A pollinating robot dabs flowers with a soft probe of twisted cloth tape, and this core, one a year, keeps the probe in shape with 5 g of pollen at its end. It is held by tape against the underside of a card flap, 68 mm long and 172 mm wide, that slopes 25° down to its free edge; fastening straps take up the flap beyond 49 mm on each side of its middle line. From the middle of the free edge as datum, the tape's tip lies 88 mm out in line with the flap, the core must support at least the first 70 mm, the covering needs about 3 mm between core and card at the edge, and the core must not roll under its tape.

A straight wire would turn under the tape, so the held end is a flat hairpin. Its two legs are 38 mm long and 12 mm apart, which fits well between the straps.

I use 2 mm stainless 304, bent cold by hand or machine; it stays clean without a coating. From where it leaves the card to the tip the lever is 14 + 88 = 102 mm, and 0.05 N there bends it by 0.05 × 102³ / (3 × 193,000 × 0.785) = 0.12 mm.

The wire leaves the card 14 mm inside the flap's edge and turns 13° down. At the edge this leaves about 3 mm above it for the covering. After 53 mm it turns 29° up again and runs a last 33 mm, so the core ends 74 mm beyond the edge, close to the flap's own line. The tape alone forms the soft tip. All bends have a 6 mm radius, the hairpin's included, so one bending pin makes the whole wire.

The model, in FreeCAD:

```python
"""Probe wire."""

import math
import FreeCAD as App
import Part
from FreeCAD import Vector


def polar(r, degrees, about=(0, 0)):
    return about[0] + r * math.cos(math.radians(degrees)), about[1] + r * math.sin(math.radians(degrees))


CORE_D, CORE_R, HAIRPIN_L, CORE_ROOT = 2, 6, 38, -14  # the wire, its bends, and the hairpin that lies under the flap up to the root
CORE_LEGS = [(13, 53), (-29, 33)]  # from the root: degrees down, and the straight that follows


def core_line():
    """The wire's middle line: back along the flap, round the hairpin, forward to the root, and through its two bends."""
    z = -CORE_D / 2
    start, turn = Vector(2 * CORE_R, CORE_ROOT, z), Vector(0, CORE_ROOT - HAIRPIN_L, z)
    at, slope = Vector(0, CORE_ROOT, z), 0
    back = turn + Vector(2 * CORE_R, 0, 0)
    edges = [
        Part.LineSegment(start, back).toShape(),
        Part.Arc(back, turn + Vector(CORE_R, -CORE_R, 0), turn).toShape(),
        Part.LineSegment(turn, at).toShape(),
    ]
    heading = lambda down: Vector(0, *polar(1, -down))
    chord = lambda angle: 2 * CORE_R * math.sin(math.radians(abs(angle) / 2))
    for angle, straight in CORE_LEGS:
        middle = at + heading(slope + angle / 4) * chord(angle / 2)
        end = at + heading(slope + angle / 2) * chord(angle)
        edges.append(Part.Arc(at, middle, end).toShape())
        slope += angle
        at = end + heading(slope) * straight
        edges.append(Part.LineSegment(end, at).toShape())
    return Part.Wire(edges)


d = CORE_D

line = core_line()
first = line.Edges[0]
profile = Part.Wire(Part.makeCircle(d / 2, first.valueAt(first.FirstParameter), first.tangentAt(first.FirstParameter)))
wire = line.makePipeShell([profile], True, False)

result = wire
Part.show(result)
```
